I need the outer skin of a side door, opened by hand every day to reach a tractor's battery switch. A steel frame behind it carries the hinge, so the skin takes only knocks and the pull on its latch.

Positions are x right, y forward and z up, from the ground under the rear axle. Neighbouring panels end at y 1,282 behind and start at y 2,208 ahead; the shell above starts at z 1,925. The door turns 80° outward on an upright axis at x 793, y 2,121. The steered front wheel needs a clear circle of 886 mm radius about y 2,950, z 713. The frame offers supports with M8 threads, whose faces touch the skin's inside at z 1,878 (x 980, y 1,380 and x 855, y 2,040), at z 1,448 (x 961 and 836, same y) and at z 835 (x 857, y 1,460 and x 766, y 1,930). The latch has a 22 mm stud at y 1,325, z 1,440.

150 a year. Sun, mud and washing, -10 to 40 °C.

The skin spans y 1,290 to 2,196 and z 740 to 1,917. That leaves 8 mm at the latch edge and above, and 12 mm at the hinge edge, which moves as the door swings.

The front lower corner is cut to a 920 mm radius round the front wheel's centre, 34 mm outside the circle that the wheel needs. The surface bows inward toward the bottom to follow the six supports.

As the steel frame carries the load, 6 mm ABS is enough, and it springs back from knocks that would dent sheet steel. Bare ABS turns brittle in the sun, so the skin is painted, in a pale blue that also keeps it cooler. Vacuum forming gives the curve from a one-sided tool, and a router cuts the edge.

The screws farthest apart lie about 1,198 mm from each other, on the diagonal. Sun on a hot day can bring the skin to about 60 °C, 40 K above a fitting at 20 °C, which moves it 1,198 × 0.00009 × 40 = 4.3 mm. The 13 mm holes allow 5 mm between two M8 screws, so each screw must be set in the middle of its hole. The latch gets a 22.5 mm hole, 35 mm from the free edge.

The part in FreeCAD (millimetres):

```python
"""Right door."""

import math
import FreeCAD as App
import Part
from FreeCAD import Vector

X = Vector(1, 0, 0)
WHEELBASE = 2950
FRONT_Z = 1426 / 2  # 420/85R28
SKIN = 6
BELT = 1925  # lower edge of the top shell
SEAM = 8
SHELL_ROWS = [(520, 1168), (1000, 1095), (1500, 955), (2000, 865), (2600, 820), (3400, 770)]  # y, half width
HOOD_END = 2200
FLANK_TOP, FLANK_BOTTOM, FLANK_TUCK = BELT - SEAM, 740, 120
FRONT_ARCH = 920
DOOR_Y = (1290, HOOD_END)
BELT_Z = BELT - 6
OUTRIGGER = 8
OUTRIGGER_Z = 1400
TAB, TAB_REACH, PAD = (36, 50, 8), 32, (30, 8)  # a tab stands on a plate, and a rubber pad lies between it and the skin
RIB = 6
RIBS_Z = (OUTRIGGER_Z + OUTRIGGER + 2, BELT_Z - RIB - 2.7)
SKIRT_DROP = 1075
HANDLE_AT = (1325, OUTRIGGER_Z + OUTRIGGER + TAB_REACH)
DOOR_LOW, DOOR_HIGH = (RIBS_Z[0] + RIB, 1), (RIBS_Z[1], -1)
FIXINGS = [(1380, *DOOR_HIGH), (2040, *DOOR_HIGH), (1380, *DOOR_LOW), (2040, *DOOR_LOW), (1460, RIBS_Z[1], 0), (1930, RIBS_Z[1], 0)]
STUD = 22
SKIN_HOLE = 13


def half_width(y):
    """The half width of the shell at y, on a curve through SHELL_ROWS that never overshoots them."""
    rates = [(b[1] - a[1]) / (b[0] - a[0]) for a, b in zip(SHELL_ROWS, SHELL_ROWS[1:])]
    slopes = [rates[0], *(2 * p * q / (p + q) if p * q > 0 else 0 for p, q in zip(rates, rates[1:])), rates[-1]]
    k = max([0] + [i for i, row in enumerate(SHELL_ROWS[:-1]) if row[0] <= y])
    (start, a), (end, b) = SHELL_ROWS[k], SHELL_ROWS[k + 1]
    step = end - start
    t = (y - start) / step
    return ((1 + 2 * t) * (1 - t) ** 2 * a + t * (1 - t) ** 2 * step * slopes[k]
            + t * t * (3 - 2 * t) * b + t * t * (t - 1) * step * slopes[k + 1])


def flank_point(y, z):
    return Vector(half_width(y) - FLANK_TUCK * ((BELT - z) / (BELT - FLANK_BOTTOM)) ** 2, y, z)


def normal_of(y, z):
    along = flank_point(y + 1, z) - flank_point(y - 1, z)
    up = flank_point(y, z + 1) - flank_point(y, z - 1)
    return along.cross(up).normalize()


def under(y, z, depth):
    """The point of the section at y that lies depth under the surface."""
    n = normal_of(y, z)
    return flank_point(y, z) - Vector(n.x, 0, n.z) * (depth / (1 - n.y ** 2))


def stations(start, end):
    count = max(round((end - start) / 90), 4)
    return [start + (end - start) * k / count for k in range(count + 1)]


def flank_section(y, depth, low):
    right = [under(y, low + (BELT + 60 - low) * k / 6, depth) for k in range(7)]
    curve = Part.BSplineCurve()
    curve.interpolate(Points=right, Parameters=[float(k) for k in range(7)])
    top, bottom = Vector(0, y, right[-1].z), Vector(0, y, right[0].z)
    return Part.Wire([curve.toShape(),
                      Part.LineSegment(right[-1], top).toShape(),
                      Part.LineSegment(top, bottom).toShape(),
                      Part.LineSegment(bottom, right[0]).toShape()])


def flank_body(depth, start, end):
    sections = [flank_section(y, depth, FLANK_BOTTOM - 80) for y in stations(start - 90, end + 90)]
    return Part.makeLoft(sections, True, False, False, 8)


def fixing(y, face, way):
    """Where a screw goes through the panel (y, z), so that its tab stands on the plate's face."""
    if not way:
        return y, face - SKIRT_DROP
    z = face + way * TAB_REACH
    for _ in range(4):
        n = normal_of(y, z)
        foot = z - way * TAB_REACH * math.sqrt(1 - n.z ** 2)
        z += face - way * min(way * (foot - (SKIN + PAD[1] + back) * n.z) for back in (0, TAB[2]))
    return y, z


def skin_hole(y, z, diameter):
    n = normal_of(y, z)
    return Part.makeCylinder(diameter / 2, SKIN + 2, flank_point(y, z) + n, -n)


start, end = DOOR_Y[0], DOOR_Y[1] - SEAM / 2

# the door as seen from the side, cut out for the front wheel arch
blank = Part.makeBox(700, end - start, FLANK_TOP - FLANK_BOTTOM, Vector(500, start, FLANK_BOTTOM))
blank = blank.cut(Part.makeCylinder(FRONT_ARCH, 1500, Vector(0, WHEELBASE, FRONT_Z), X))

skin = blank.common(flank_body(0, start, end)).cut(flank_body(SKIN, start, end))

holes = [skin_hole(*fixing(*at), SKIN_HOLE) for at in FIXINGS]
holes.append(skin_hole(*HANDLE_AT, STUD + 0.5))

result = skin.cut(holes)
Part.show(result)
```
